The tool flange of a robot turns in a crossed roller bearing at the front of the wrist. This part holds the bearing in and the oil too. Datum: the front face of the wrist's nose; heights run forward.

- Nose: 100 mm across, with eight M4 threads on a 90 mm circle, the first 22.5° from the horizontal.
- Bearing: 80 mm outside, standing 2 mm proud of the nose. Only its outer ring may be clamped.
- A 58 mm journal turns inside, sealed by a lip seal 58 × 72 × 7.
- The flange behind the tool, 100 mm across, starts at 13 mm and turns.
- A hose stud with a 7 mm long M5 thread stands out sideways, level with the axis, at 6.5 mm.
- 60 kg hangs on the flange; allow 1.8 kN of pull in hard stops.
- Coolant; 1,500 a year.

One turned ring does three jobs. A shallow recess of 80.04 mm fits over the proud end of the bearing, which centres the cap and with it the seal. The floor of the recess presses on the outer ring. A gap of 0.2 mm is left to the nose, so the screws clamp the bearing and not the casting. Flange sealant fills it at assembly, or oil would creep out round the bearing and coolant would get in.

In front of that, a 72 mm seat takes the seal, 7 mm deep, against a lip with a 68 mm bore that clears the journal.

The cap ends at 11 mm, 2 mm short of the turning flange. The M4 heads are sunk in counterbores, so nothing stands out there. Eight M4 screws of class 12.9 could pull with some 48 kN together, but they sit 5 mm outside the bearing's edge: so much would roll the ring by about 0.02 rad and close the gap at its rim. Tightened to 2 Nm, with thread locker, they pull with about 2.5 kN each. These 20 kN take up only about half of the gap, and are still eleven times 1.8 kN.

The hose stud has an M5 thread in the side, midway between two screws, 9 mm deep and ending short of the seal's seat. Aluminium 6061-T6 keeps weight off the wrist. It is painted against coolant.

The model, in FreeCAD:

```python
"""Bearing cap. z runs forward from the wrist's centre, so the nose's front face lies at z = 105; x is horizontal."""

import math
import FreeCAD as App
import Part
from FreeCAD import Vector

PZ = Vector(0, 0, 1)
NX = Vector(-1, 0, 0)
COARSE_PITCH = {3: 0.5, 4: 0.7, 5: 0.8, 6: 1, 8: 1.25, 10: 1.5, 12: 1.75, 16: 2}
SPIGOT_PLAY = 0.04  # goes on the recess's diameter, as the bearing is the spigot here
CLAMP_GAP = 0.2


def polar(r, angle):
    return r * math.cos(math.radians(angle)), r * math.sin(math.radians(angle))


NOSE_R = 50
NOSE_FACE = 105
TILT_FRONT = 107
FLANGE_BEARING = (50, 80, 13)
SEAL_6 = (58, 72, 7)
CAP_PILOT_R = (FLANGE_BEARING[1] + SPIGOT_PLAY) / 2
# (radius, height, chamfer)
BEARING_CAP = [(34, TILT_FRONT, 0), (CAP_PILOT_R, TILT_FRONT, 0), (CAP_PILOT_R, NOSE_FACE + CLAMP_GAP, 0.3), (NOSE_R, NOSE_FACE + CLAMP_GAP, 0.5), (NOSE_R, TILT_FRONT + 9, 1),
               (SEAL_6[1] / 2, TILT_FRONT + 9, 0.5), (SEAL_6[1] / 2, TILT_FRONT + 2, 0), (34, TILT_FRONT + 2, 0)]
BEARING_CAP_GRIP = 5


def outline(corners):
    """A face through the corners, chamfered where they say so."""
    points = [Vector(r, 0, z) for r, z, size in corners]
    ends = []
    for k, p in enumerate(points):
        size = corners[k][2]
        if size:
            back = (points[k - 1] - p).normalize()
            on = (points[(k + 1) % len(points)] - p).normalize()
            ends += [p + back * size, p + on * size]
        else:
            ends.append(p)
    return Part.Face(Part.makePolygon(ends + ends[:1]))


def turn(profile, at=Vector(0, 0, 0), out=PZ):
    """Revolves a profile of (radius, height) corners about the way out."""
    solid = outline(profile).revolve(Vector(0, 0, 0), PZ, 360)
    solid.Placement = App.Placement(at, App.Rotation(PZ, out))
    return solid


cap = turn(BEARING_CAP)

# bearing cap: clearance holes with counterbores
cuts = []
for k in range(8):
    x, y = polar(90 / 2, 22.5 + 45 * k)
    cuts.append(Part.makeCylinder(4.5 / 2, BEARING_CAP_GRIP + 1.5, Vector(x, y, NOSE_FACE - 0.5)))
    cuts.append(Part.makeCylinder(7.5 / 2, 6 + 1, Vector(x, y, NOSE_FACE + BEARING_CAP_GRIP)))

# hose guide: M5 tap, 9 deep, in a spot face
d, depth = 5, 9
core = (d - COARSE_PITCH[d]) / 2
deep = depth + 2.5 * COARSE_PITCH[d]  # past the thread
tap = [(0, -deep - 0.6 * core, 0), (core, -deep, 0), (core, -depth, 0), (d / 2, -depth, 0),
       (d / 2, 0, 0), (10 / 2, 0, 0), (10 / 2, 1, 0), (0, 1, 0)]
cuts.append(turn(tap, Vector(0.5 - NOSE_R, 0, TILT_FRONT + 4.5), NX))

for cut in cuts:
    cap = cap.cut(cut)

result = cap.removeSplitter()
Part.show(result)
```
